A round horn for hanging up coiled cable stands on the thin sheet top of a cabinet, and this piece goes between the two so that the horn doesn't dig into the painted sheet. The horn is 24 mm thick, leans 35° to the rear and is cut level, so its foot is an oval of 24 x 29 mm centred on one M5 x 16 screw, which comes up through 4.5 mm of sheet and backing into a thread 9 mm deep; the cable pulls down with up to 50 N, 21 mm behind that screw. The sheet stays flat for only 14 mm behind the screw, a louvre's slot begins 16 mm in front of it, the louvre's lip stands up 28.5 mm in front, and 200 are needed a year.

This is a flat plate of 38 x 26 mm with rounded corners and one 5.5 mm hole, 14 mm from its rear edge. It is laser-cut from 4 mm S235 and painted.

The thickness follows from the screw. Of its 16 mm, 4.5 lie in the sheet and 4 in the plate, so 7.5 mm enter the horn. A 2 mm plate would let the screw touch the bottom of the 9 mm thread before it pulled tight.

At 26 mm wide it shows 1 mm on each side of the horn. To the rear it stops at 14 mm, where the sheet begins to bend, and the horn's rim overhangs by less than 1 mm. To the front it runs to 24 mm, which covers the first 8 mm of the slot and stays 4.5 mm short of the lip. The cable pulls 7 mm behind the rear edge, so the screw takes 50 x 7 / 14 = 25 N more, which is nothing for M5. Corners of 8 mm radius leave no sharp points for hands or cables.

CAD program (build123d, mm):

```python
"""Horn foot."""

from build123d import *

HORN_FOOT_T = 4
UP = (0, 0, 1)
FORE = (1, 0, 0)
FAR = (0, 1, 0)
CLEAR = {3: 3.4, 4: 4.5, 5: 5.5, 6: 6.6, 8: 9, 10: 11, 12: 13.5}
UNDER = (Align.CENTER, Align.CENTER, Align.MAX)
CUT = Mode.SUBTRACT


def spot(x=0, y=0, z=0, way=UP, along=None):
    """A place whose z axis is `way`: out of the face that is drilled."""
    return Location(Plane((x, y, z), x_dir=along or (FAR if abs(way[0]) > 0.9 else FORE if abs(way[0]) < 1e-9 else Vector(FAR).cross(Vector(way))), z_dir=way))


def lifted(places, by):
    return [place * Pos(0, 0, by) for place in places]


def drill(places, d, depth, above=0):
    with Locations(*lifted(places, above)):
        Cylinder(d / 2, depth + above, align=UNDER, mode=CUT)


def outline(points, plane=Plane.XY, radius=0):
    with BuildSketch(plane) as sketch:
        with BuildLine():
            Polyline(*points, close=True)
        make_face()
        if radius:
            fillet(sketch.vertices(), radius)
    return sketch.sketch


with BuildPart() as foot:
    extrude(outline([(-14, -13), (24, -13), (24, 13), (-14, 13)], radius=8), HORN_FOOT_T)
    drill([spot(z=HORN_FOOT_T)], CLEAR[5], HORN_FOOT_T)

result = foot.part
```
